Two antennas need a home at the stern of a quadcopter, clear of its carbon plates. Datum: the floor plate's top, midway between two 5 mm posts that stand 33 mm apart across the craft; x rearward, z up. The roof plate's underside is at z = 22.

The video antenna screws onto an SMA socket with a 6.35 mm thread and an 8 mm hexagon behind the panel, which may be 3 mm thick. Its axis passes x = 26, z = 17.5 and rises rearward at 41 degrees. The antenna weighs 8 g and pulls with about 0.6 N at full thrust, 55 mm out. Pilots screw it on by hand, so the socket must not turn.

The control antenna is a rod, 4.4 mm thick, lying crosswise at x = 28, z = 3.6, with an 8 mm wide T-piece in its middle. It must not slide sideways. Cables arrive from the front. Expect tail-first crashes. Volume: 3,000 a year.

Tail-first crashes would snap a stiff bracket or the antenna, so this is one flexible TPU moulding. Two sleeves slide over the posts between the plates, and 3 mm walls run back to a round stern.

A sloping deck, 3 mm thick, stands square to the antenna's axis and has a 6.5 mm hole for the socket. Behind it two 2.4 mm ribs form a pocket 8.1 mm across and 3 mm deep. It holds the socket's hexagon, so the antenna can be screwed on without a spanner inside.

Lower down the same ribs flank the T-piece and stop the rod from sliding. The rod snaps up into clips in the side walls: their bore is 4.1 mm and their throat 3.4 mm, both tighter than the rod, so the soft material grips it.

The inside is open to the front for the cables. Walls have 0.7 degrees of draft. The side windows and clips need two side slides in the mould. A hood rises ahead of the deck, and the stern has a small notch.

The part in CadQuery (millimetres):

```python
"""Tail mount."""

import math
import cadquery as cq

POST_D = 5
POST_L = 22
TAIL_POST = (93.5, 16.5)
SLEEVE_D = 8.5
STERN_X, STERN_R, TAIL_WALL, STERN_DROP, LEDGE_Z, RIDGE_Z, TAIL_DRAFT = 25.5, 12.5, 3, 3, 13, 21.5, 0.7
HOOD_FOOT, HOOD_TOP, STERN_NOTCH_Z = 24.5, (11, 31.5), 1.5
RIB_T, RIB_FRONT, RIB_PLAY, POCKET_DEPTH = 2.4, (17, 24), 0.1, 3  # the ribs key the SMA socket and flank the dipole's T-piece
STALK_FOOT = (26, 17.5)
STALK_RISE = 41
SMA_HOLE = 6.5
SMA_AF = 8
DIPOLE_AT = (28, 3.6)
DIPOLE_D = 4.4
CLIP_BORE, CLIP_THROAT = DIPOLE_D - 0.3, DIPOLE_D - 1  # the soft clip grips the dipole


def stalk_plane():
    """The tail mount's deck, whose normal is the video antenna's axis."""
    rise = math.radians(STALK_RISE)
    return cq.Plane(origin=(STALK_FOOT[0], 0, STALK_FOOT[1]), xDir=(0, 1, 0), normal=(math.cos(rise), 0, math.sin(rise)))


def deck_x(z, below=0):
    return STALK_FOOT[0] - (z - STALK_FOOT[1]) * math.tan(math.radians(STALK_RISE)) - below / math.cos(math.radians(STALK_RISE))


def tail_hull(inset, start):
    """The tail mount's plan from x = start to the round stern, drawn up with draft."""
    half, r = TAIL_POST[1] + 1.5 - inset, STERN_R - inset
    bow_x, bow_r = -20, half + 2
    nx = (bow_r - r) / (STERN_X - bow_x)  # the flank's normal
    ny = math.sqrt(1 - nx**2)
    hull = (
        cq.Workplane("XY", origin=(0, 0, -STERN_DROP))
        .moveTo(bow_x + bow_r * nx, -bow_r * ny)
        .lineTo(STERN_X + r * nx, -r * ny)
        .threePointArc((STERN_X + r, 0), (STERN_X + r * nx, r * ny))
        .lineTo(bow_x + bow_r * nx, bow_r * ny)
        .threePointArc((bow_x - bow_r, 0), (bow_x + bow_r * nx, -bow_r * ny))
        .close()
        .extrude(HOOD_TOP[1] + STERN_DROP + 1, taper=TAIL_DRAFT)
    )
    return hull.intersect(cq.Workplane("YZ", origin=(start, 0, 0)).rect(100, 100).extrude(60))


def tail_room():
    """The hollow between the tail mount's walls, under its deck and hood, and the notch in its stern."""
    (x, z), ledge = HOOD_TOP, LEDGE_Z - TAIL_WALL + 1
    above = (
        cq.Workplane("XZ")
        .polyline([(x - 2, z - 1.5), (deck_x(HOOD_FOOT - 1.5, TAIL_WALL), HOOD_FOOT - 1.5), (deck_x(ledge, TAIL_WALL), ledge),
                   (50, ledge), (50, 40), (0, 40), (0, z - 1.5)])
        .close()
        .extrude(30, both=True)
    )
    notch = (
        cq.Workplane("YZ", origin=(STERN_X, 0, 0))
        .polyline([(-4, -STERN_DROP), (4, -STERN_DROP), (2, STERN_NOTCH_Z), (-2, STERN_NOTCH_Z)])
        .close()
        .extrude(STERN_R + 1)
    )
    return tail_hull(TAIL_WALL, SLEEVE_D / 2 + 0.5).cut(above).union(notch)


def tail_openings():
    """What is open to either side: the windows of wall and sleeve, and the dipole's clip."""
    x, z = DIPOLE_AT
    wall_window = (
        cq.Workplane("XZ")
        .polyline([(10, 3), (22.5, 3), (14, 15.5), (10, 15.5)])
        .close()
        .extrude(50, both=True)
        .edges("|Y")
        .fillet(1.5)
    )
    bore = cq.Workplane("XZ").center(x, z).circle(CLIP_BORE / 2).extrude(50, both=True)
    throat = (
        cq.Workplane("XZ")
        .polyline([(x - CLIP_THROAT / 2, z), (x - CLIP_THROAT / 2, 1.2), (x - DIPOLE_D / 2 - 0.4, 0), (x - DIPOLE_D / 2 - 0.4, -STERN_DROP - 1),
                   (x + DIPOLE_D / 2 + 0.4, -STERN_DROP - 1), (x + DIPOLE_D / 2 + 0.4, 0), (x + CLIP_THROAT / 2, 1.2), (x + CLIP_THROAT / 2, z)])
        .close()
        .extrude(50, both=True)
    )
    sleeve_window = (
        cq.Workplane("XZ", origin=(0, TAIL_POST[1], 0))
        .center(-SLEEVE_D / 2, POST_L / 2 + 1)
        .ellipse(2.8, 7.5)
        .extrude(TAIL_POST[1] - 50)
    )
    return wall_window.union(bore.union(throat)).union(sleeve_window).union(sleeve_window.mirror("XZ"))


def tail_ribs():
    """Two ribs from the deck to the stern. A pocket between them holds four flats of the socket's hexagon; lower down they flank the dipole's T-piece."""
    (x, z), (head, foot), half = DIPOLE_AT, RIB_FRONT, (SMA_AF + RIB_PLAY) / 2
    lean, notch = RIDGE_Z * math.tan(math.radians(TAIL_DRAFT)), DIPOLE_D / 2 + 0.2
    ribs = (
        cq.Workplane("YZ")
        .polyline([(-half - RIB_T, 0), (half + RIB_T, 0), (half + RIB_T + lean, RIDGE_Z + 1), (-half - RIB_T - lean, RIDGE_Z + 1)])
        .close()
        .extrude(50)
    )
    side = (
        cq.Workplane("XZ")
        .polyline([(foot, 0), (50, 0), (50, RIDGE_Z + 1), (head - lean, RIDGE_Z + 1), (head, LEDGE_Z + 3)])
        .close()
        .extrude(30, both=True)
        .cut(cq.Workplane("XZ").center(x, z).circle(notch).extrude(30, both=True))
        .cut(
            cq.Workplane("XZ")
            .polyline([(x - notch - 0.3, 0), (x + notch + 0.3, 0), (x + notch, z), (x - notch, z)])
            .close()
            .extrude(30, both=True)
        )
    )
    deck = cq.Workplane(stalk_plane())
    corner = half / math.sqrt(3)  # half a side of the hexagon
    socket = (
        deck.workplane(offset=-TAIL_WALL)
        .polyline([(-half, -40), (half, -40), (half, corner), (0, 2 * corner), (-half, corner)])
        .close()
        .extrude(-POCKET_DEPTH)
    )
    below = deck.workplane(offset=-TAIL_WALL - POCKET_DEPTH).rect(2 * half, 80).extrude(-30)
    floor = cq.Workplane("XY").center(x, 0).rect(30, 2 * half).extrude(LEDGE_Z)
    return ribs.intersect(side).intersect(tail_room()).cut(socket.union(below).union(floor))


x, z = HOOD_TOP
posts = [(0, -TAIL_POST[1]), (0, TAIL_POST[1])]
profile = (
    cq.Workplane("XZ")
    .polyline([(0, 0), (DIPOLE_AT[0], 0), (DIPOLE_AT[0], -STERN_DROP), (50, -STERN_DROP), (50, LEDGE_Z), (deck_x(LEDGE_Z), LEDGE_Z),
               (deck_x(HOOD_FOOT), HOOD_FOOT), (x, z), (x - 1, z), (x - 2, RIDGE_Z), (0, RIDGE_Z)])
    .close()
    .extrude(30, both=True)
)
gap_x, gap_y = SLEEVE_D + 1.2, 2 * TAIL_POST[1] - 4.5
spread = 2 * POST_L * math.tan(math.radians(TAIL_DRAFT))
gap = (
    cq.Workplane("XY")
    .rect(gap_x, gap_y)
    .workplane(offset=POST_L)
    .rect(gap_x + spread, gap_y + spread)
    .loft()
)
sleeves = cq.Workplane("XY").pushPoints(posts).circle(SLEEVE_D / 2 + 0.15).extrude(POST_L, taper=TAIL_DRAFT)

mount = (
    tail_hull(0, 0)
    .intersect(profile)
    .cut(tail_room())
    .cut(gap)
    .union(sleeves)
    .cut(cq.Workplane("XY").pushPoints(posts).circle(POST_D / 2).extrude(50, both=True))
    .cut(tail_openings())
    .union(tail_ribs())
    .cut(cq.Workplane(stalk_plane()).circle(SMA_HOLE / 2).extrude(TAIL_WALL + 0.5, both=True))
)

result = mount
```
